Right side wall of an indoor electrical cabinet, 1400 high. Datum: x inward from the wall's outer face, y back from the door's face, z up from the underside.

- Roof and floor lap inside it with 14 mm flanges. The back ends at y 450.
- The doorway starts at x 45. The shut door's 19 mm spacers bear on a face at y 28, at x 16, z 15 and 1385. Cage nuts behind reach into that face, 13.7 across.
- Front upright: 4.8 rivets at x 32, z 100, 400, 750, 1050, 1350. Rear upright: 4.8 rivets at y 430, z 120 to 1350 every 205.
- Tray screws, 6.3: x 32, z 50, 300, 550, 800.
- A fan plenum, 307 x 168 inside, centred at y 239, z 1300, blows 110 m³/h out through the wall. No opening may pass a 12.5 mm finger.
- The opposite wall is a mirror image and should share as much as possible with this one. It also takes the hinges, with 6.3 screws at x 32, z 200, 225, 675, 700, 1125, 1150.

600 a year.

The wall is welded to roof and floor, carries rivets and screws, and lets the fan's air out. DC01 sheet, 1.52 mm, welds and folds well. It is laser cut, folded once and powder coated after welding.

The single fold makes a 45 mm jamb at y 28. It stiffens the front edge, gives the door spacers their face and takes the upright's rivets. The rear edge stays flat, because the rear upright is riveted to it.

Rivet holes are 5.1, which leaves room for coating round a 4.8 rivet. Screw holes are 6.6. The two 15 mm holes clear the cage nuts and still leave the 19 mm spacers a rim to bear on.

Air leaves by four rows of 35 slots, 2.5 x 38, far too narrow for a finger. About 120 lie over the plenum and open 11,000 mm², so 110 m³/h leaves at under 3 m/s.

The hinge holes are cut here too and stay unused, so one blank, folded one way or the other, serves both sides.

The part in build123d (millimetres):

```python
"""Right wall. The left wall's blank, folded the other way: the outer face is x = 0 and inward is -x, so the brief's x 32 is x = -32 here"""

import math
from functools import cache
from build123d import *

SKIN = 1.52
CLEAR = {3: 3.4, 4: 4.5, 5: 5.5, 6: 6.6, 8: 9, 10: 11, 12: 13.5}  # clearance holes
COATED_RIVET_HOLE = 5.1
WIDTH, DEPTH, HEIGHT = 800, 450, 1400
BODY_Y = 28  # front of the shell
RACK_X = 355  # half the clear opening
SLOT_W, SLOT_L, SLOT_PITCH, SLOT_ROW = 2.5, 38, 10, 43
SLOTS, SLOT_ROWS = 35, 4
VENT_Y, VENT_Z = 232, 1300
RIVET_Y, RIVET_Z = 430, [120 + 205 * k for k in range(7)]
CAGE_CLEAR = 15
DOOR_SCREW_X, DOOR_SCREW_IN = 384, 15
DOOR_SCREWS = [(DOOR_SCREW_X, HEIGHT - DOOR_SCREW_IN), (DOOR_SCREW_X, DOOR_SCREW_IN)]
HINGE_Z = (250, 725, 1175)
HINGE_SCREWS = (-25, -50)
WEB_ROW_X = 368
FRONT_Y = BODY_Y + SKIN
UPRIGHT_FIXINGS = (100, 400, 750, 1050, 1350)
RUNNER_Z = [50 + 250 * k for k in range(4)]
ADD, CUT = Mode.ADD, Mode.SUBTRACT
X, Y, Z = Vector(1, 0, 0), Vector(0, 1, 0), Vector(0, 0, 1)


def across(axis, at):
    """The sketch plane square to an axis; its coordinates are (y, z), (x, z) or (x, y)."""
    return {"X": Plane.YZ.offset(at), "Y": Plane.XZ.offset(-at), "Z": Plane.XY.offset(at)}[axis]


def push(sketch, axis, start, end, mode=ADD, taper=0):
    """Extrudes a sketch from start to end; a positive taper narrows it on the way."""
    way = {"X": X, "Y": Y, "Z": Z}[axis] * math.copysign(1, end - start)
    extrude([f if f.normal_at().dot(way) > 0 else -f for f in sketch.faces()], abs(end - start), dir=way, taper=taper, mode=mode)


def rounds(points, d, start, end, axis="Z", mode=ADD, taper=0):
    with BuildSketch(across(axis, start)) as circles:
        with Locations(*points):
            Circle(d / 2)
    push(circles.sketch, axis, start, end, mode, taper)


def holes(points, d, start, end, axis="Z", taper=0):
    rounds(points, d, start, end, axis, CUT, taper)


def pads(points, w, h, start, end, axis="Z", mode=ADD, r=0, taper=0):
    with BuildSketch(across(axis, start)) as shapes:
        with Locations(*points):
            RectangleRounded(w, h, r) if r else Rectangle(w, h)
    push(shapes.sketch, axis, start, end, mode, taper)


def block(x0, x1, y0, y1, z0, z1, mode=ADD):
    pads([((x0 + x1) / 2, (y0 + y1) / 2)], abs(x1 - x0), abs(y1 - y0), z0, z1, mode=mode)


def outline(plane, corners):
    """A closed sketch through corners (u, v) or (u, v, radius)."""
    with BuildSketch(plane) as shape:
        Polygon(*[c[:2] for c in corners], align=None)
        for u, v, r in (c for c in corners if len(c) > 2):
            fillet(shape.vertices().sort_by_distance((u, v, 0))[0], r)
    return shape.sketch


def flange(a, b, out, up, height, t, ears=0):
    """A square bend and its leg on the outer corner line a to b. The web ends 2 t short of that line; ears widen the leg at both ends."""
    a, b = Vector(a), Vector(b)
    along = (b - a).normalized()
    with BuildSketch(Plane(a, out, out.cross(up))) as bend:
        with Locations((-2 * t, 2 * t)):
            Circle(2 * t)
            Circle(t, mode=CUT)
        Rectangle(2 * t, 2 * t, align=(Align.MAX, Align.MIN), mode=Mode.INTERSECT)
    extrude(bend.sketch, (b - a).length, dir=along)
    leg = outline(Plane(a - along * ears, out, out.cross(up)), [(-t, 2 * t), (0, 2 * t), (0, height), (-t, height)])
    extrude(leg, (b - a).length + 2 * ears, dir=along)


@cache
def make_left_wall():
    """The outer face is x = 0."""
    row = WIDTH / 2 - WEB_ROW_X
    with BuildPart() as wall:
        block(0, SKIN, BODY_Y + 2 * SKIN, DEPTH, 0, HEIGHT)
        flange((0, BODY_Y, 0), (0, BODY_Y, HEIGHT), -Y, X, WIDTH / 2 - RACK_X, SKIN)  # door jamb
        holes([(row, z) for z in UPRIGHT_FIXINGS], COATED_RIVET_HOLE, BODY_Y, FRONT_Y, "Y")
        holes([(row, z) for z in RUNNER_Z + [z + dz for z in HINGE_Z for dz in HINGE_SCREWS]], CLEAR[6], BODY_Y, FRONT_Y, "Y")
        holes([(WIDTH / 2 - x, z) for x, z in DOOR_SCREWS], CAGE_CLEAR, BODY_Y, FRONT_Y, "Y")
        holes([(RIVET_Y, z) for z in RIVET_Z], COATED_RIVET_HOLE, 0, SKIN, "X")
        with BuildSketch(Plane.YZ):
            with Locations((VENT_Y, VENT_Z)):
                with GridLocations(SLOT_PITCH, SLOT_ROW, SLOTS, SLOT_ROWS):
                    SlotOverall(SLOT_L, SLOT_W, rotation=90)
        extrude(amount=SKIN, mode=CUT)
    return wall.part


left = make_left_wall()
with BuildPart() as wall:
    mirror(left, Plane.YZ)

result = wall.part
```
